This wheel takes the drive from the motor of an RC servo and passes it to a steel pinion that shares its axle. The motor's pinion has 12 teeth of module 0.3, 20 degrees, profile shift +0.4, and is 2.6 mm wide; its axis is 13.5 mm away. It stalls at 42 mN m and runs at up to 13,200 rpm, and the reduction is 6.5:1. The wheel sits on the steel pinion's round collar, 5.54 mm in diameter at most and 2.2 mm long. Measured from the wheel's own axis, a fixed post leaves a radius of 12.25 mm free. The axes are set by a plastic moulding, so their distance varies by around a tenth of a millimetre. The case is closed and greased, and 20,000 wheels are used each year.

Twelve teeth times 6.5 gives 78. The tooth force is only 42 / 1.8 = 23 N, and over a 2 mm face the contact pressure is about 760 MPa at stall. Hard-drawn phosphor bronze starts to flow near 850 MPa, so it holds, and it needs no hardening or grinding after hobbing.

The moulded centres decide the tooth form. A profile shift of -0.5 and teeth thinned by 0.08 mm give 0.10 mm of backlash. The tips keep about 0.1 mm of clearance at the nominal distance. The tip diameter is 23.7 mm, 0.4 mm inside the free radius.

The bore is 5.5 mm and presses on the collar with up to 0.04 mm of interference. The wheel is 0.2 mm shorter than the collar, so the steel can take the end rubbing instead of the bronze.

CAD program (CadQuery, mm):

```python
"""Gear 1 wheel."""

import math
import cadquery as cq

PRESSURE_ANGLE, SHIFT = 20, 0.4
MODULE = {1: 0.3, 2: 0.4, 3: 0.5, 4: 0.7}  # by stage, from the motor on
WHEEL_SHIFT = {1: -0.5, 2: -0.5, 3: -SHIFT, 4: -SHIFT}  # the two fast wheels are cut deeper, to run free on moulded centres
WHEEL_THINNING = {1: 0.08, 2: 0, 3: 0.03, 4: 0.03}  # taken off the tooth thickness for backlash
WHEEL_TEETH = {1: 78, 2: 54, 3: 44, 4: 36}
WHEEL_W = {1: 2, 2: 3.4, 3: 4, 4: 6}
COLLAR_BORE = {1: 5.5, 2: 4.5, 3: 7}
EDGE = 0.15  # broken edges of small turned pieces


def polar(radius, degrees):
    return radius * math.cos(math.radians(degrees)), radius * math.sin(math.radians(degrees))


def turned(profile):
    """A round piece from the (radius, z) points of its half section, revolved about Z."""
    return cq.Workplane("XZ").polyline(profile).close().revolve(360, (0, 0, 0), (0, 1, 0))


def tip_diameter(module, teeth, shift):
    return module * (teeth + 2 + 2 * shift)


def gear_outline(stage, teeth, shift, thinning):
    """Involute teeth with round roots; the first tooth points along +X."""
    module, alpha = MODULE[stage], math.radians(PRESSURE_ANGLE)
    pitch, tip = module * teeth / 2, tip_diameter(module, teeth, shift) / 2
    base, root = pitch * math.cos(alpha), tip - 2.25 * module
    foot = root + 0.25 * module
    thickness = module * (math.pi / 2 + 2 * shift * math.tan(alpha)) - thinning

    def half_angle(radius):
        roll = math.acos(min(base / radius, 1))
        return math.degrees(thickness / (2 * pitch) + math.tan(alpha) - alpha - math.tan(roll) + roll)

    radii = [foot + (tip - foot) * k / 5 for k in range(6)]
    step = 360 / teeth
    outline = cq.Workplane("XY").moveTo(*polar(foot, -half_angle(foot)))
    for k in range(teeth):
        middle = k * step
        rising = [polar(r, middle - half_angle(r)) for r in radii]
        falling = [polar(r, middle + half_angle(r)) for r in reversed(radii)]
        outline = (
            outline.spline(rising[1:], includeCurrent=True)
            .threePointArc(polar(tip, middle), falling[0])
            .spline(falling[1:], includeCurrent=True)
            .threePointArc(polar(root, middle + step / 2), polar(foot, middle + step - half_angle(foot)))
        )
    return outline.close()


def wheel_outline(stage):
    return gear_outline(stage, WHEEL_TEETH[stage], WHEEL_SHIFT[stage], WHEEL_THINNING[stage])


def bore_profile(diameter, bottom, top, lead=EDGE):
    """A through bore with a lead-in at both mouths."""
    r = diameter / 2
    return [(0, bottom), (r + lead, bottom), (r, bottom + lead), (r, top - lead), (r + lead, top), (0, top)]


gear = 1

wheel = wheel_outline(gear).extrude(WHEEL_W[gear])
wheel = wheel.cut(turned(bore_profile(COLLAR_BORE[gear], 0, WHEEL_W[gear])))

result = wheel
```
